This is the earthed skin that makes a 24 kV T-shaped surge arrester safe to touch. Datum: head axis X (rearward positive) crosses leg axis Z (up positive).

- Live parts inside: 54 mm across in the head, x = ±30; 55 mm across in the leg down to z = -111; then a 47 mm core.
- At least 15 mm of insulation over all of these, and 18 mm over the 55 mm part.
- A 70 mm rubber shoulder passes out through the front at x = -60.
- A cap grips a collar 74 mm across, from x = 91 to 107.
- The varistor stack ends at z = -309.6. A steel cap's rim lies at z = -337; keep 25 mm from it.
- The insulation is injected from above through a 10 mm nozzle. The joint that closes this hole must lie outside the field.
- An M5 bolted earth lead leaves at the front or rear of the leg.
- Width limit 125 mm; 6,000 a year.

The skin must conduct, flex and bond to the insulation, so I mould it in conductive EPDM. An even 2.5 mm wall cures evenly and can be stripped off its steel cores.

The head is 92 mm across, which leaves 16.5 mm over the live parts. The upper leg widens to 107 mm, leaving 20 to 23.5 mm. Below z = -141 only the 47 mm core is inside, so the leg steps down to 90 mm and still leaves 19 mm. The screen ends at z = -308, almost level with the end of the stack and 29 mm from the cap.

A 20 mm boss stands 6.5 mm above the head round the 10 mm injection hole. The hole can then be closed inside an earthed bore, outside the field. Two ears, 8 mm thick with 5.3 mm holes, give the lead a place at front and rear. They lie on the mould's parting plane, so they need no side cores.

CAD program (FreeCAD, mm):

```python
"""Outer screen. Conductive EPDM, earthed through an ear, so that the arrester is safe to touch."""

from math import cos, radians, sin, tan

import FreeCAD as App
import Part
from FreeCAD import Vector

SHOULDER_D = 70
HEAD_D, HEAD_FRONT, HEAD_REAR, FRONT_EDGE_R, REAR_EDGE_R = 92, -60, 91, 3, 4.5
COLLAR_D, COLLAR_L = 74, 16
UPPER_LEG_D, LOWER_LEG_D, LEG_APEX_D, BLEND_R = 107, 90, 91, 3
HIP_Z, STEP_TOP_Z, STEP_BOTTOM_Z, SCREEN_END_Z = -50, -141, -156, -308
SCREEN_T = 2.5
EAR_X, EAR_Z, EAR_R, EAR_FLANK, EAR_HOLE_D, EAR_ROOT_R = 53.5, -207.5, 6.5, 35, 5.3, 1.2
EAR_T = 8
BOSS_D = 20
BOSS_H = 6.5
BOSS_FOOT_R = 2
GATE_D = 10
MOUTH_X = HEAD_REAR + COLLAR_L
BOSS_TOP_Z = HEAD_D / 2 + BOSS_H
GATE_Z = HEAD_D / 2 - SCREEN_T


def turned(outline, axis=Vector(0, 0, 1)):
    """A solid of revolution from corners (x, z) or (x, z, fillet radius)."""
    points = [Vector(corner[0], 0, corner[1]) for corner in outline]
    edges = []
    last = points[-1]  # the outline starts and ends with sharp corners
    for i, corner in enumerate(outline):
        point = points[i]
        if len(corner) == 3:
            radius = corner[2]
            back = (points[i - 1] - point).normalize()
            ahead = (points[i + 1] - point).normalize()
            half = back.getAngle(ahead) / 2
            start = point + back * (radius / tan(half))
            middle = point + (back + ahead).normalize() * (radius / sin(half) - radius)
            end = point + ahead * (radius / tan(half))
            edges.append(Part.LineSegment(last, start).toShape())
            edges.append(Part.Arc(start, middle, end).toShape())
            last = end
        else:
            edges.append(Part.LineSegment(last, point).toShape())
            last = point
    return Part.Face(Part.Wire(edges)).revolve(Vector(0, 0, 0), axis, 360)


def barrel(inset):
    """The solid head with its rear collar."""
    head, collar, front, rear = HEAD_D / 2 - inset, COLLAR_D / 2 - inset, HEAD_FRONT + inset, HEAD_REAR - inset
    return turned([(front, 0), (front, head, FRONT_EDGE_R - inset), (rear, head, REAR_EDGE_R - inset),
                   (rear, collar, 0.5 + inset), (MOUTH_X, collar), (MOUTH_X, 0)], Vector(1, 0, 0))


def tee(inset):
    """The solid T, from the outside of the screen (inset 0) or from its inside."""
    upper, lower = UPPER_LEG_D / 2 - inset, LOWER_LEG_D / 2 - inset
    leg = turned([(0, 0), (LEG_APEX_D / 2 - inset, 0), (upper, HIP_Z), (upper, STEP_TOP_Z, 5),
                  (lower, STEP_BOTTOM_Z, 5), (lower, SCREEN_END_Z), (0, SCREEN_END_Z)])
    body = barrel(inset).fuse(leg).removeSplitter()
    return body.makeFillet(BLEND_R, [e for e in body.Edges if type(e.Curve) == Part.BSplineCurve])


def jacket():
    """The solid outside of the outer screen, with two earthing ears and the injection boss."""
    flank = radians(EAR_FLANK)
    tip_x, tip_z, root_x = EAR_X + EAR_R * sin(flank), EAR_R * cos(flank), LOWER_LEG_D / 2 - SCREEN_T / 2
    root_z = tip_z + (tip_x - root_x) * tan(flank)
    side = -EAR_T / 2
    tip_top, tip_bottom = Vector(tip_x, side, EAR_Z + tip_z), Vector(tip_x, side, EAR_Z - tip_z)
    flanks = Part.makePolygon([tip_top, Vector(root_x, side, EAR_Z + root_z),
                               Vector(root_x, side, EAR_Z - root_z), tip_bottom])
    tip = Part.Arc(tip_bottom, Vector(EAR_X + EAR_R, side, EAR_Z), tip_top).toShape()
    ear = Part.Face(Part.Wire(flanks.Edges + [tip])).extrude(Vector(0, EAR_T, 0))
    ear = ear.cut(Part.makeCylinder(EAR_HOLE_D / 2, EAR_T, Vector(EAR_X, side, EAR_Z), Vector(0, 1, 0)))
    other_ear = ear.mirror(Vector(0, 0, 0), Vector(1, 0, 0))

    screen = tee(0).fuse(ear).fuse(other_ear)
    screen = screen.fuse(Part.makeCylinder(BOSS_D / 2, BOSS_TOP_Z)).removeSplitter()
    foot = [e for e in screen.Edges
            if type(e.Curve) == Part.BSplineCurve and GATE_Z < e.CenterOfMass.z < BOSS_TOP_Z]
    screen = screen.makeFillet(BOSS_FOOT_R, foot)
    upright = [e for e in screen.Edges
               if abs(abs(e.CenterOfMass.y) - EAR_T / 2) < 0.01 and e.BoundBox.XLength < 0.1]
    return screen.makeFillet(EAR_ROOT_R, upright)


screen = jacket().cut(tee(SCREEN_T))
screen = screen.cut(Part.makeCylinder(GATE_D / 2, BOSS_TOP_Z))
screen = screen.cut(Part.makeCylinder(SHOULDER_D / 2, SCREEN_T, Vector(HEAD_FRONT, 0, 0), Vector(1, 0, 0)))

result = screen
Part.show(result)
```
